The fronts of two cupboard doors carry a decorative pattern: a wedge in the middle, with one band above it and one below. Please design the band.

Each door is 318 mm wide and 380 high. From the hinge edge and mid-height, the wedge has a 98 mm high base at 40 mm and comes to a point at 226 mm. The keyhole is 293 mm from the hinge edge, and its brass plate reaches up to 37 mm from mid-height. The door's face can be cut 1 mm deep.

The lower band mirrors the upper one, and we would like a single piece for all positions: four per cabinet, 800 a year. The surface gets wiped, and must feel flush.

To belong to the wedge, the band should follow its sloping side. I draw a trapezium 238 mm long that widens from 44 mm at the hinge end to 110 at the lock end. Its slope is 66 in 238, close to the wedge's 49 in 186, so the plain field between them stays 54 to 57 mm wide.

Its outline keeps 40 mm from the door's edges. At the lock end it starts 40 mm from mid-height, 3 mm clear of the keyhole plate's reach.

The piece is 1 mm teak, as thick as its bed is deep, so it finishes flush. It has no front or back. Turned over, it becomes the lower band.

A router cuts both piece and bed, so the corners are rounded to 2 mm in the bed. The piece is 0.2 mm smaller all round, which lets it drop in with glue.

The part in FreeCAD (millimetres):

```python
"""Inlay band. An inlay or, without play, its bed in the door.

The origin is 40 mm from the door's hinge edge, at the door's mid-height and half the inlay's thickness.
x runs toward the lock; y runs up for the upper band.
"""

import FreeCAD as App
import Part
from FreeCAD import Vector

WIDTH = 1400
PANEL = 22
THIN_PANEL = 18
UPPER_H = 384
BAR_W = 676
INSIDE_X, BAR_X = WIDTH / 2 - PANEL, BAR_W / 2
PLAY = 0.2
GAP = 2
DOOR_W, DOOR_H = INSIDE_X - BAR_X - THIN_PANEL - 2 * GAP, UPPER_H - 2 * GAP
VENEER, INLAY_MARGIN, INLAY_R = 1, 40, 2  # the inlays' corners are rounded for the cutter
INLAY_WIDE, INLAY_NARROW, WEDGE_L, WEDGE_H = 110, 44, 186, 98


def inlay_corners(kind):
    length, top = DOOR_W - 2 * INLAY_MARGIN, DOOR_H / 2 - INLAY_MARGIN
    if kind == "wedge":
        return [(0, -WEDGE_H / 2), (WEDGE_L, 0), (0, WEDGE_H / 2)]
    return [(0, top), (0, top - INLAY_NARROW), (length, top - INLAY_WIDE), (length, top)]


kind = "band"
play = PLAY

points = [Vector(x, y, -VENEER / 2) for x, y in inlay_corners(kind)]
outline = Part.Face(Part.makePolygon(points + points[:1]))
if play:
    outline = outline.makeOffset2D(-play)

inlay = outline.extrude(Vector(0, 0, VENEER))
upright_edges = [e for e in inlay.Edges if e.BoundBox.ZLength > VENEER / 2]
result = inlay.makeFillet(INLAY_R - play, upright_edges)
Part.show(result)
```
